- Two of these make the bolted ends of an all-metal vacuum valve, so 2,000 are needed a year.
- Datum: the sealing face.
- Mating flange: CF40 to ASTM E2734, 70 mm across, 12.7 mm thick, six 6.7 mm holes on 58.7 mm, recess 48.3 mm, knife edge 41.9 mm, with a copper gasket between.
- Valve tube: stainless 304L, 38.1 mm outside, 34.9 mm inside, its end 5 mm behind the sealing face. The joint must be welded with no crevice open to the vacuum.
- Loads: 1 bar; a bending moment of up to 14 N·m from the instrument that hangs on the valve; 20 N·m of twist when the valve is shut.
- Bakes at 200 °C.
- Leak-test gas must be able to reach the gasket from outside.

The standard fixes the outside, so what remains is how the tube comes in. I turn the flange from 304L, like the tube, and drill the bolt holes.

From the back a 38.3 mm socket runs to 5 mm behind the face. The tube slides in with 0.1 mm of play all round and butts against the shoulder. There the bore continues at 34.9 mm, flush with the tube. The weld runs round this butt joint from the inside, within reach of the torch, so the gap along the socket is left on the air side and traps no gas in the vacuum.

The moment adds at most 4 × 14 / (6 × 0.0587) = 160 N to a bolt, which six M6 bolts take easily.

Two grooves, 1.5 mm wide and 1 mm deep, lead from the recess to the rim between the bolt holes, for the leak test. The rim also has a groove 0.8 mm wide and 0.3 mm deep.

The model, in OpenSCAD:

```openscad
// Valve flange.

$fn = 192;

CF_D = 70;
CF_T = 12.7;
CF_EDGE = 0.6;
CF_BOLT_R = 58.7 / 2;
CF_BOLT_HOLE = 6.7;
CF_BOLTS = [0:60:300];
CF_RECESS_D = 48.3;
CF_FLOOR = 1.2;
KNIFE_D = 41.9;
KNIFE_FOOT_D = 41.4;
KNIFE_TIP = 0.65;
KNIFE_SLOPE = 20;
KNIFE_ROOT = 0.75;  // radius between the knife's flank and the recess wall
LEAK_W = 1.5;
LEAK_DEPTH = 1;
MARK_W = 0.8;
VALVE_MARK = 0.3;
TUBE_BORE = 34.9;
TUBE_SOCKET_D = 38.3;
TUBE_SETBACK = 5;
eps = 0.01;

// Places on a circle, pointing along its axis.
module around(r, angles) {
    for (a = angles)
        rotate([0, 0, a])
            translate([r, 0, 0])
                children();
}

module bore(d, z0, z1) {
    translate([0, 0, z0])
        cylinder(d = d, h = z1 - z0);
}

module blank() {
    rotate_extrude()
        polygon([
            [0, -CF_T],
            [CF_D / 2 - CF_EDGE, -CF_T],
            [CF_D / 2, -CF_T + CF_EDGE],
            [CF_D / 2, -CF_EDGE],
            [CF_D / 2 - CF_EDGE, 0],
            [0, 0]
        ]);
}

// Centre of the radius at the foot of the knife's flank
root_x = CF_RECESS_D / 2 - KNIFE_ROOT;
root_z = -KNIFE_TIP - (root_x - KNIFE_D / 2) * tan(KNIFE_SLOPE)
         + KNIFE_ROOT / cos(KNIFE_SLOPE);
root_start = -90 - KNIFE_SLOPE;
root_steps = 24;

KNIFE = concat(
    [[KNIFE_FOOT_D / 2, -CF_FLOOR], [KNIFE_D / 2, -KNIFE_TIP]],
    [for (i = [0:root_steps])
        let (a = root_start * (1 - i / root_steps))
        [root_x + KNIFE_ROOT * cos(a), root_z + KNIFE_ROOT * sin(a)]],
    [[CF_RECESS_D / 2, eps]]
);

module recess() {
    rotate_extrude()
        polygon(concat([[0, eps], [0, -CF_FLOOR]], KNIFE));
}

module mark_groove() {
    rotate_extrude()
        translate([CF_D / 2, -CF_T / 2])
            square([2 * VALVE_MARK, MARK_W], center = true);
}

difference() {
    blank();
    recess();
    mark_groove();
    bore(TUBE_BORE, -CF_T - eps, eps);
    bore(TUBE_SOCKET_D, -CF_T - eps, -TUBE_SETBACK);
    around(CF_BOLT_R, CF_BOLTS)
        bore(CF_BOLT_HOLE, -CF_T - eps, eps);
    around(CF_BOLT_R, [90, 270])  // leak-check grooves
        cube([CF_D / 2 - KNIFE_D / 2 - 1, LEAK_W, 2 * LEAK_DEPTH], center = true);
}
```
